A robot's forearm is joined to its roll reducer by this piece. Heights are from the reducer's output face, which is Ø97, has twelve M5 threads on a 72 mm circle and stands 4 mm out of a still housing of Ø156. A hollow Ø44 shaft in its centre spins fast and stands 1 mm proud; the grease around it must stay in. The forearm's face lies at 10 mm, with a Ø100 bore 5 mm deep and eight holes for M6 at radius 69 mm, in pairs 5° either side of each diagonal. Beyond that bore the forearm is hollow, about Ø92, with room for screw heads. A cable tube, Ø25.08, is pressed into the centre and turns with the forearm. The joint carries 104 N m of torque and 365 N m of tilt at peak. A gauge hole of Ø4 is needed in the rim at 3.5 mm, 15° clockwise from a diagonal as seen from the forearm; it lines up with one in the housing when the axis stands at zero. Yearly quantity: 800.

The piece is round about one axis and swings with the arm, so it is turned from a 6061-T6 slug, then drilled and tapped in a jig.

Two pilots keep forearm and reducer in line. A 3 mm recess fits over the Ø97 output, and a spigot just under Ø100 and 4 mm high enters the forearm. The rim of Ø156 matches the housing and runs 1 mm above it.

Tilt pulls on an M5 screw with 4 × 365 / (12 × 0.072) = 1.7 kN, and on an M6 with 4 × 365 / (8 × 0.138) = 1.3 kN. The M6 threads run through the full 13 mm, more than twice their diameter, which suits aluminium.

Steps in the underside do the rest. Ø58 by 1.5 mm deep holds a 2 mm O-ring, and Ø47 by 2.5 mm deep clears the spinning shaft by 1.5 mm. The Ø25 bore grips the cable tube. A reamed Ø4 hole in the rim takes the gauge.

The model, in CadQuery:

```python
"""J4 disc."""

import math
import cadquery as cq

WIDE_FIT = 0.12  # a pilot is this much under its bore, from 100 across
LEAD = 0.5  # lead-in chamfer
JIG_POINT = 118  # the drill press's drills
DOWEL_D = 4
CLEAR = {3: 3.4, 4: 4.5, 5: 5.5, 6: 6.6, 8: 9, 10: 11, 16: 18, 20: 22}


def polar(r, angle):
    return r * math.cos(math.radians(angle)), r * math.sin(math.radians(angle))


def zero_hole(r, angle, z):
    """Each axis has one in either link. They take the two pins of its mastering gauge when the axis stands at zero"""
    depth, core = 4.5, (DOWEL_D - 0.2) / 2
    tip = depth + core / math.tan(math.radians(JIG_POINT / 2))
    return (
        cq.Workplane("XZ")
        .polyline([(r, z), (r, z + DOWEL_D / 2), (r - depth, z + DOWEL_D / 2), (r - tip, z)])
        .close()
        .revolve(360, (0, z, 0), (1, z, 0))
        .rotate((0, 0, 0), (0, 0, 1), angle)
    )


J4_SHAFT = 44  # shaft diameter at the output
J4_OUTD = 97  # output face diameter
J4_OPCD = 72  # output bolt circle
J4_ON = 12  # output threads
J4_OM = 5  # output thread
FACE_CORD = 2
SQUEEZE = 0.25
FACE_GLAND = (1 - SQUEEZE) * FACE_CORD
J4_R = 78
ROOT_PILOT = 100
ROOT_R, ROOT_CORNERS, ROOT_PAIR = 69, (45, 135, 225, 315), (-5, 5)
ROOT_BOLTS = [polar(ROOT_R, corner + side) for corner in ROOT_CORNERS for side in ROOT_PAIR]
J4_DISC_RING = 54
J4_DISC_FACE, J4_DISC_H, J4_DISC_RECESS, J4_TUBE_D = 10, 14, 3, 25

pilot_r = (ROOT_PILOT - WIDE_FIT) / 2
recess_r = J4_OUTD / 2
gland_r = J4_DISC_RING / 2 + FACE_CORD
shaft_r = (J4_SHAFT + 3) / 2
tube_r = J4_TUBE_D / 2

# (r, z) up the outside, then down the inside
profile = [
    (J4_R - LEAD, -J4_DISC_RECESS),
    (J4_R, -J4_DISC_RECESS + LEAD),
    (J4_R, J4_DISC_FACE - LEAD),
    (J4_R - LEAD, J4_DISC_FACE),
    (pilot_r, J4_DISC_FACE),
    (pilot_r, J4_DISC_H - LEAD),
    (pilot_r - LEAD, J4_DISC_H),
    (tube_r + LEAD, J4_DISC_H),
    (tube_r, J4_DISC_H - LEAD),
    (tube_r, 2.5 + LEAD),
    (tube_r + LEAD, 2.5),
    (shaft_r, 2.5),
    (shaft_r, FACE_GLAND + LEAD),
    (shaft_r + LEAD, FACE_GLAND),
    (gland_r, FACE_GLAND),
    (gland_r, LEAD),
    (gland_r + LEAD, 0),
    (recess_r, 0),
    (recess_r, -J4_DISC_RECESS + LEAD),
    (recess_r + LEAD, -J4_DISC_RECESS),
]

disc = cq.Workplane("XZ").polyline(profile).close().revolve(360, (0, 0, 0), (0, 1, 0))

# clearance holes for the output's screws
disc = (
    disc.copyWorkplane(cq.Workplane("XY", origin=(0, 0, J4_DISC_H)))
    .polarArray(J4_OPCD / 2, 0, 360, J4_ON)
    .hole(CLEAR[J4_OM])
)

# M6 threads, right through
disc = (
    disc.copyWorkplane(cq.Workplane("XY", origin=(0, 0, J4_DISC_FACE)))
    .pushPoints(ROOT_BOLTS)
    .hole(6)
)

result = disc.cut(zero_hole(J4_R, 120, 3.5))
```
